- Links a cart's formed ABS side cover to its steel frame, with no screw showing outside.
- Eight in each cart, 1,600 a year.
- Datum: the cover's flat inner face. Nothing may pass through the cover.
- A steel tab on the frame, 20 mm wide, has a clearance hole 45.4 mm from that face. An M4 screw comes through it parallel to the cover, with 6 mm left to hold in this part.
- The screw is undone whenever the cabinet is serviced.
- Load: about 25 N in any direction, a quarter of a 100 N tug at the cover.

ABS bonds well to an ABS cover and expands with it. The shape needs no tool: a 20 mm square bar, matching the tab's width, sawn to 55.4 mm. That leaves 10 mm beyond the screw's axis.

The single hole is in the side, 45.4 mm from the bonded end. It is 5.6 mm across and 9 mm deep. A threaded insert 6 mm long is pressed in, because a thread cut in plastic would wear out with repeated service. The last 3 mm give the screw's tip room. The usual M4 insert for plastics needs the 5.6 mm: a hole of 5 mm would be 0.6 mm too narrow, and the insert would jam or swell the ABS. On each side of the hole 7.2 mm of ABS is left.

A sideways pull of 25 N at the screw puts 1.1 N·m on the bonded end. Over 20³ / 6 = 1,333 mm³ that is 0.9 MPa at the edge of the glue, which a structural adhesive holds easily.

The part in build123d (millimetres):

```python
"""Cover pad."""

import math
from types import SimpleNamespace as Sizes
from build123d import *

CAB_W = 270
SKIN = 3.6
BLOCK_Y = 86
PAD = 20


def broken(points):
    """A profile of (diameter, z) or (diameter, z, chamfer), with its chamfers worked in."""
    out = []
    for k, (d, z, *edge) in enumerate(points):
        for other in (points[k - 1], points[(k + 1) % len(points)]) if edge else ():
            far = math.hypot((other[0] - d) / 2, other[1] - z)
            out.append((d + (other[0] - d) * edge[0] / far, z + (other[1] - z) * edge[0] / far))
        if not edge:
            out.append((d, z))
    return out


def half_section(points):
    """The face in the XZ plane that a profile of (diameter, z) encloses."""
    return Face(Wire.make_polygon([(d / 2, 0, z) for d, z in broken(points)]))


def round_body(points):
    return Solid.revolve(half_section(points), 360, Axis.Z)


def drilled(at, along, d, depth, **more):
    """A drilled hole, depth deep at its full diameter; more: tap and tap_depth, ream, countersink, counterbore."""
    return Sizes(**{"at": tuple(at), "along": tuple(along), "d": d, "depth": depth, "tap": 0, "tap_depth": 0, "ream": 0, "countersink": 0, "counterbore": None, **more})


def hole_shapes(holes):
    shapes = []
    for h in holes:
        wide = h.tap or h.ream or h.d
        mouth = [(wide, 0)]
        if h.countersink:
            mouth = [(h.countersink, 0), (wide, (h.countersink - wide) / 2)]
        if h.counterbore:
            mouth = [(h.counterbore[0], 0), h.counterbore, (wide, h.counterbore[1])]
        step = [(wide, h.tap_depth), (h.d, h.tap_depth)] if wide != h.d else []
        points = [(0, -0.5), (mouth[0][0], -0.5), *mouth[not h.countersink:], *step, (h.d, h.depth), (0, h.depth + 0.3 * h.d)]
        shapes.append(Plane(h.at, z_dir=h.along) * round_body(points))
    return shapes


XM = (-1, 0, 0)
PAD_SCREW = CAB_W / 2 - SKIN - BLOCK_Y
PAD_T = PAD_SCREW + PAD / 2


def pad_holes():
    return [drilled((PAD / 2, 0, PAD_SCREW), XM, 5.6, 9)]  # for an M4 insert


side = PAD
wall = 0
length = PAD_T
holes = pad_holes()

drills = hole_shapes(holes)
with BuildPart() as piece:
    with BuildSketch():
        if wall:
            RectangleRounded(side, side, wall + 1)
            RectangleRounded(side - 2 * wall, side - 2 * wall, 1, mode=Mode.SUBTRACT)
        else:
            Rectangle(side, side)
    extrude(amount=length)
    if drills:
        add(drills, mode=Mode.SUBTRACT)

result = piece.part
```
